Lines that run over a lift mast's pulleys must be gripped at four places, each time against a flat steel face.
- Lines, by distance from the fixing screw's axis: a 15 mm hose 14 mm to one side; on the other side two 9.5 mm hoses at 11.25 and 23.75 mm, and an 8 mm cable at 35.5 mm.
- The screw is M6. It passes through a flanged steel sleeve, 9 mm across and 22 mm long, that bears on the steel face.
- Grip: each line is squeezed by 0.5 mm, not more, or the hoses suffer.
- Some places carry only part of these lines.
- Oil, grease and constant movement nearby.
- 800 a year, of one kind for all four places.

All the grooves run the same way, so the whole profile can be milled from 15 mm sheet with a 6 mm cutter, and only the screw hole is drilled. A laser is no choice here: in acetal this thick its cut tapers by tenths of a millimetre, which the squeeze can't spare, and the burning plastic gives off formaldehyde. Milling needs no mould. Acetal stands oil and doesn't chafe the hoses.

Every groove is as wide as its line and 0.5 mm shallower, and that sets the squeeze. The block is 68 mm long and 15 mm thick, and 7.8 mm of plastic remain over the largest hose.

Plastic creeps under a screw, so the screw has to end on the sleeve. I make the block 22.3 mm high: it is squeezed by 0.3 mm, and then the 22 mm sleeve takes the force. Its hole is 9.2 mm. Between this hole and the grooves beside it are walls of 1.9 mm, the thinnest in the piece.

The model, in CadQuery:

```python
"""Hose clamp. Squeezes the mast's lines by 0.5 against the face on y = 0: one on the outer mast, two on the inner stage, one on the carriage."""

import cadquery as cq

SLEEVE_D = 9
FEED_D = 15
SHIFT_HOSE_D = 9.5
LINE_D, GROOVE_WALL = (SHIFT_HOSE_D, SHIFT_HOSE_D, 8), 2
LINE_AT = [sum(before + 1 + GROOVE_WALL for before in LINE_D[:k]) + (d + 1) / 2 for k, d in enumerate(LINE_D)]  # from the first one's groove wall
CLAMP_SPAN, CLAMP_SLEEVE_L, CLAMP_T, CLAMP_FEED, CLAMP_LINES = (-26, 42), 22, 15, -14, [6 + at for at in LINE_AT]  # from the clamp's screw
CLAMP_PINCH = 0.3  # the screw squeezes the acetal by this, and then bears on its sleeve; the lowest clamp on the longest sleeve is still squeezed
CLAMP_H = CLAMP_SLEEVE_L + CLAMP_PINCH

clamp = (
    cq.Workplane("XY")
    .moveTo(sum(CLAMP_SPAN) / 2, CLAMP_H / 2)
    .rect(CLAMP_SPAN[1] - CLAMP_SPAN[0], CLAMP_H)
    .extrude(CLAMP_T / 2, both=True)
)
for x, d in ((CLAMP_FEED, FEED_D), *zip(CLAMP_LINES, LINE_D)):
    groove = cq.Workplane("XY").moveTo(x, 0).slot2D(2 * d - 1, d, 90).extrude(CLAMP_T / 2, both=True)
    clamp = clamp.cut(groove)
clamp = clamp.cut(cq.Workplane("XZ").circle((SLEEVE_D + 0.2) / 2).extrude(-CLAMP_H))

result = clamp
```
